The gear chamber in the side of a robot's wrist is filled with lubricant and needs a lid that withstands knocks from workpieces and keeps coolant out. The chamber is a 129 mm bore in a flat aluminium face that is round about the bore, 153 mm across, and runs on to the rear until a step 88 mm behind the centre; six M4 threads lie on a 140 mm circle, the first straight ahead, and a rubber gasket takes up 1 mm. Nothing inside comes nearer than 7 mm to the face. The works will fit 3,000 a year.

Knocks rule out a thin sheet lid, so this is a casting in A356-T6, 9 mm thick, with a 6 mm rounded edge that lets workpieces glance off.

Its outline is an arc of 76 mm radius about the bore, drawn in to 46 mm toward the rear, where it ends 1 mm before the step. This leaves a sealing land about 11 mm wide round the chamber, and the screws stand in the middle of it. Their heads are sunk 1 mm below the flat top, with 4 mm of metal beneath. Level with the top, all but the rear head would stand up to 0.9 mm out of the rounded edge, where a workpiece can catch them; at this depth they stand out of it by less than 0.1 mm. The screws are M4x12, and reach 7 mm into the face.

Inside the land a recess 4 mm deep and about 111 mm wide brings the middle down to 5 mm and saves some 100 g at the arm's far end. The outside has 3° of draft and the recess 10°, so the piece leaves a gravity die easily. The sole is milled flat for the gasket.

CAD program (build123d, mm):

```python
"""Wrist cover, drawn in the frame of its link, the forearm: x forward, z up, the cover's outside toward -y.

The bore's axis is at x = 890, z = 0, and the face round the bore at y = -119.
"""

import functools
import math
from dataclasses import dataclass
from build123d import *

FOREARM = 890
DRAFT = 1.5
STOCK = 3
DRILL_POINT = 140
PITCH = {3: 0.5, 4: 0.7, 5: 0.8, 6: 1, 8: 1.25, 10: 1.5, 12: 1.75}
CLEARANCE = {3: 3.4, 4: 4.5, 5: 5.5, 6: 6.6, 8: 9, 10: 11, 12: 13.5}
HEAD = {3: 5.5, 4: 7, 5: 8.5, 6: 10, 8: 13, 10: 16, 12: 18}
HEAD_ROOM = {3: 6.5, 4: 8, 5: 9.5, 6: 11, 8: 14.5, 10: 17.5, 12: 22}
HEXAGON = {3: 2.5, 4: 3, 5: 4, 6: 5, 8: 6, 10: 8, 12: 10}
GASKET = 1
WRIST_COVER_W = 119
WRIST_COVER_X = 803
WRIST_COVER_R = 76
WRIST_COVER_T = 9
FLIP = Rot(180, 0, 0)


def up(z):
    return Pos(0, 0, z)


def aside(w, x=0, z=0):
    """A place whose own z points toward -y; its own x and y are the link's x and z."""
    return Plane((x, -w, z), (1, 0, 0), (0, -1, 0)).location


def polar(radius, angle, centre=(0, 0)):
    return centre[0] + radius * math.cos(math.radians(angle)), centre[1] + radius * math.sin(math.radians(angle))


def evenly(count, first=0):
    return [first + 360 * k / count for k in range(count)]


def circle_of(place, diameter, angles):
    return [place * Pos(*polar(diameter / 2, angle)) for angle in angles]


def lean(height, angle=DRAFT):
    return abs(height) * math.tan(math.radians(angle))


def box_outline(x0, x1, y0, y1, radius=0):
    return [(x0, y0, radius), (x1, y0, radius), (x1, y1, radius), (x0, y1, radius)]


def centred(width, height, radius=0):
    return box_outline(-width / 2, width / 2, -height / 2, height / 2, radius)


def belt(*circles):
    """The outline that wraps circles (x, y, radius), given anticlockwise."""
    normals = [math.degrees(math.atan2(b[1] - a[1], b[0] - a[0]) - math.acos((a[2] - b[2]) / math.dist(a[:2], b[:2]))) for a, b in zip(circles, circles[1:] + circles[:1])]
    corners = []
    for k, (x, y, radius) in enumerate(circles):
        wrap = (normals[k] - normals[k - 1]) % 360
        parts = math.ceil(wrap / 130)
        reach = radius / math.cos(math.radians(wrap / parts / 2))
        corners += [(*polar(reach, normals[k - 1] + wrap * (i + 0.5) / parts, (x, y)), radius) for i in range(parts)]
    return corners


def bends(corners, inset=0):
    """For each corner of an outline moved inward by inset: where its arc starts, passes and ends, and its radius (negative if hollow)."""
    points, found = [Vector(x, y) for x, y, _ in corners], []
    for k, (_, _, radius) in enumerate(corners):
        a, b = (points[k] - points[k - 1]).normalized(), (points[(k + 1) % len(points)] - points[k]).normalized()
        turn = math.atan2(a.cross(b).Z, a.dot(b))
        side, inward = math.copysign(1, turn), Vector(-a.Y - b.Y, a.X + b.X).normalized()
        corner = points[k] + inward * (inset / math.cos(turn / 2))
        radius = max(radius - side * inset, 0) if radius else 0
        reach = radius * math.tan(abs(turn) / 2)
        found.append((corner - a * reach, corner + inward * (side * radius * (1 / math.cos(turn / 2) - 1)), corner + b * reach, side * radius))
    return found


def outline(corners, inset=0):
    arcs, edges = bends(corners, inset), []
    for (start, middle, end, radius), following in zip(arcs, arcs[1:] + arcs[:1]):
        if radius:
            edges.append(Edge.make_three_point_arc(start, middle, end))
        if (following[0] - end).length > 1e-6:
            edges.append(Edge.make_line(end, following[0]))
    return Face(Wire(edges))


def prism(place, corners, height, inset=0):
    with BuildPart() as body:
        extrude(outline(corners, inset), height, dir=(0, 0, 1))
    return place * body.part


def slab(place, corners, height, edge=0, draft=DRAFT, inset=0):
    """An outline drawn up (or down) with draft, its far edge rounded."""
    with BuildPart() as body:
        extrude(outline(corners, inset), abs(height), taper=draft)
        if edge:
            fillet(body.faces().sort_by(Axis.Z)[-1].edges(), edge)
        if height < 0:
            mirror(about=Plane.XY, mode=Mode.REPLACE)
    return place * body.part


def lathed(points, place=Location()):
    """A body of revolution from corners (r, z) or (r, z, radius)."""
    with BuildPart() as body:
        revolve(Plane.XZ * outline([(*point, 0)[:3] for point in points]), Axis.Z)
    return place * body.part


def boss(place, diameter, height, edge=0, draft=DRAFT):
    return lathed([(0, 0), (diameter / 2, 0), (diameter / 2 - lean(height, draft), height, edge), (0, height)], place)


@dataclass
class Flat:
    """A face milled flat: the stock above it goes."""

    place: Location
    corners: list
    stock: float = 2 * STOCK + 2

    def cuts(self):
        return [prism(self.place, self.corners, self.stock)]


@dataclass
class Drilled:
    """A drilled hole; blind ones end in the drill's point. head: a counterbore (diameter, height) above the place; sink: a countersink's diameter."""

    places: list
    diameter: float
    depth: float
    blind: bool = False
    head: tuple = ()
    sink: float = 0
    reamed: bool = False
    point: float = DRILL_POINT

    def cuts(self):
        r = self.diameter / 2
        points = [(0, 0), (r, 0)]
        if self.head:
            points = [(0, self.head[1]), (self.head[0] / 2, self.head[1]), (self.head[0] / 2, 0), (r, 0)]
        if self.sink:
            points = [(0, 0), (self.sink / 2, 0), (r, r - self.sink / 2)]
        cut = lathed(points + [(r, -self.depth), (0, -self.depth - self.blind * lean(r, 90 - self.point / 2))])
        return [place * cut for place in self.places]


@dataclass
class Tapped:
    """A thread, drawn at its major diameter; the drill of a blind one goes two pitches further."""

    places: list
    size: float
    depth: float
    blind: bool = True
    fine: float = 0

    @property
    def pitch(self):
        return self.fine or PITCH[self.size]

    @property
    def core(self):
        return round(self.size - self.pitch + 0.01, 1)

    def cuts(self):
        r, core, floor = self.size / 2, self.core / 2, self.depth + 2 * self.pitch
        end = [(core, -self.depth), (core, -floor), (0, -floor - lean(core, 90 - DRILL_POINT / 2))] if self.blind else [(0, -self.depth)]
        cut = lathed([(0, 0), (r, 0), (r, -self.depth), *end])
        return [place * cut for place in self.places]

    def listed(self):
        return [{"male": False, "d": self.size, "pitch": self.pitch, "from": p.position, "to": (p * up(-self.depth)).position} for p in self.places]


@dataclass
class Screws:
    """A set of like screws: the places under their heads, and the grip from there to the thread."""

    places: list
    size: int
    length: float
    grip: float
    standard: str = "ISO4762"

    def holes(self, sunk=0):
        sink = 2.24 * self.size if self.standard == "ISO10642" else 0
        return Drilled(self.places, CLEARANCE[self.size], self.grip, head=(HEAD_ROOM[self.size], sunk) if sunk else (), sink=sink)

    def threads(self, through=0):
        depth = through or self.length - self.grip + 1.5 * PITCH[self.size]
        return Tapped([p * up(-self.grip) for p in self.places], self.size, depth, not through)

    def moved(self, *frames):
        return Screws([frame * p for frame in frames for p in self.places], self.size, self.length, self.grip, self.standard)

    def fitted(self, *frames):
        return [p * make_screw(self.standard, self.size, self.length) for p in self.moved(*frames or [Location()]).places]

    def bought(self):
        return {"bought": f"{self.standard} M{self.size}x{self.length}", "finish": "blackened steel"}


def cuts(*features):
    return [cut for feature in features for cut in feature.cuts()]


WRIST_COVER_SCREWS = Screws(circle_of(aside(WRIST_COVER_W + GASKET + 4, FOREARM), 140, evenly(6)), 4, 12, GASKET + 4)  # heads 1 below the top, for the rounded edge
J5_PLACE = aside(0, FOREARM)
WRIST_COVER = belt((FOREARM, 0, WRIST_COVER_R), (WRIST_COVER_X + 46, 0, 46))
WRIST_COVER_SOLE = Flat(J5_PLACE * up(WRIST_COVER_W + GASKET) * FLIP, centred(190, 170))


def wrist_cover_room():
    return boss(WRIST_COVER_SOLE.place * up(STOCK + 1), 112, 4 - WRIST_COVER_T - STOCK, 3, 10)


@functools.cache
def wrist_cover_skin():
    sole = WRIST_COVER_W + GASKET - STOCK
    with BuildPart() as skin:
        add(slab(aside(sole), WRIST_COVER, WRIST_COVER_T + STOCK, 6, 3))
        add(wrist_cover_room(), mode=Mode.SUBTRACT)
    return skin.part


def with_hexagon(points, top, across, depth):
    with BuildPart() as screw:
        add(lathed(points))
        with BuildSketch(Plane.XY.offset(top)):
            RegularPolygon(across / 2, 6, major_radius=False)
        extrude(amount=-depth, mode=Mode.SUBTRACT)
    return screw.part


@functools.cache
def make_screw(standard, size, length):
    r, tip = size / 2, min(0.12 * size, 0.6)
    shank = [(0, -length), (r - tip, -length), (r, tip - length)]
    if standard == "ISO10642":
        return with_hexagon(shank + [(r, -0.62 * size), (1.12 * size, 0), (0, 0)], 0, HEXAGON[size - 1], 0.44 * size)
    if standard == "headless":
        return with_hexagon(shank + [(r, 0), (0, 0)], 0, r, 0.4 * size)
    head = HEAD[size] / 2
    return with_hexagon(shank + [(r, 0), (head, 0), (head, 0.9 * size), (head - 0.09 * size, size), (0, size)], size, HEXAGON[size], 0.55 * size)


with BuildPart() as cover:
    add(wrist_cover_skin())
    add(cuts(WRIST_COVER_SOLE), mode=Mode.SUBTRACT)
    add(cuts(WRIST_COVER_SCREWS.holes(6)), mode=Mode.SUBTRACT)

result = cover.part
```
